The friction face of a vacuum pad for glass is yours to design. It lies on a flat aluminium pad, inside a sponge seal whose opening is 580 mm long and 90 mm wide, with half-round ends. The seal is 20 mm thick, sits 7 mm deep in the pad and should be squeezed by about a third on flat glass; your part sets that height.

Air is drawn through a port on the long centre line, 170 mm from the middle, covered by a screen 15 mm across and 1 mm high. The whole enclosed area must feel the vacuum. Suction presses the pad on with 3.8 kN. With the glass upright, each pad holds 1.23 kN along its face, and twice that in a test. No marks on the glass; wet sites; 240 a year.

Height first: with 7 mm of the seal sunk in the pad, a 6 mm mat leaves it 13 mm, a squeeze of 35%.

A plain sheet would seal itself to the glass round the port and cut off the rest. So a 6 mm channel runs along the centre and out through one end to the rim. Nine cross cuts at 56 mm pitch join it to eighteen slots of 44 × 6 mm. Round the port it widens to 21 × 16 mm, to clear the screen.

The outline is 579 × 89 mm, half a millimetre inside the seal along its sides. All four corners are rounded to 44 mm, which leaves them 0.3 mm clear, and the channel is cut through the rounded end. Rounded to only 41 mm, to end beside the channel's mouth, the two corners there would press about 1 mm into the soft sponge. They would shut the gap round the rim off from the channel, and the long sides would miss the vacuum. All cuts go right through, so one steel-rule die makes the mat in a single stroke from strip, a cheap tool for 240 a year.

The rated load asks a friction of 1.23/3.8 = 0.32, and the test 0.65. I choose soft, non-marking EPDM; the higher figure needs clean, dry glass and a pull test. On wet glass rubber gives only some 0.2 to 0.3, or 0.76 to 1.14 kN a pad, too little even for the rated load. So glass and mat must be wiped dry before every lift, even of a pane that is gripped lying flat, since the lifter can tilt it upright in the air; the lifter's instructions must say so.

The part in FreeCAD (millimetres):

```python
"""Pad mat."""

import FreeCAD as App
import Part
from FreeCAD import Vector

PAD_L = 600
PAD_W = 110
MAT_W, MAT_T, TREAD_L, TREAD_W, TREAD_PITCH, TREAD_ROWS = 89, 6, 44, 6, 56, 36
PAD_PORT_X = 170
MAT_END, TREAD_COUNT = (PAD_L - PAD_W + MAT_W) / 2, 9
TREAD_XS = [(k - TREAD_COUNT // 2) * TREAD_PITCH for k in range(TREAD_COUNT)]
TREADS = [(x, s * TREAD_ROWS / 2) for x in TREAD_XS for s in (-1, 1)]
MAT_R = 44  # all four corners clear the seal
CHANNEL_HALF = [(MAT_END + 1, TREAD_W / 2), (PAD_PORT_X + 9, TREAD_W / 2), (PAD_PORT_X + 9, 8),
                (PAD_PORT_X - 12, 8), (PAD_PORT_X - 12, TREAD_W / 2), (TREAD_XS[0], TREAD_W / 2)]
CHANNEL = [(x, s * y) for s in (1, -1) for x, y in CHANNEL_HALF[::s]]  # joins the rim and every tread to the port


def slot(x, y):
    """A round-ended tread slot centred on (x, y)."""
    r = TREAD_W / 2
    h = TREAD_L / 2 - r
    a, b = Vector(x - h, y - r, 0), Vector(x + h, y - r, 0)
    c, d = Vector(x + h, y + r, 0), Vector(x - h, y + r, 0)
    wire = Part.Wire([
        Part.LineSegment(a, b).toShape(),
        Part.Arc(b, Vector(x + h + r, y, 0), c).toShape(),
        Part.LineSegment(c, d).toShape(),
        Part.Arc(d, Vector(x - h - r, y, 0), a).toShape(),
    ])
    return Part.Face(wire).extrude(Vector(0, 0, MAT_T))


mat = Part.makeBox(2 * MAT_END, MAT_W, MAT_T, Vector(-MAT_END, -MAT_W / 2, 0))
mat = mat.makeFillet(MAT_R, [e for e in mat.Edges if e.BoundBox.ZLength > MAT_T / 2])

points = [Vector(x, y, 0) for x, y in CHANNEL]
channel = Part.Face(Part.makePolygon(points + points[:1])).extrude(Vector(0, 0, MAT_T))

cuts = [slot(x, y) for x, y in TREADS]
cuts += [Part.makeBox(TREAD_W, TREAD_ROWS, MAT_T, Vector(x - TREAD_W / 2, -TREAD_ROWS / 2, 0))
         for x in TREAD_XS]

result = mat.cut(channel.multiFuse(cuts).removeSplitter()).removeSplitter()
Part.show(result)
```
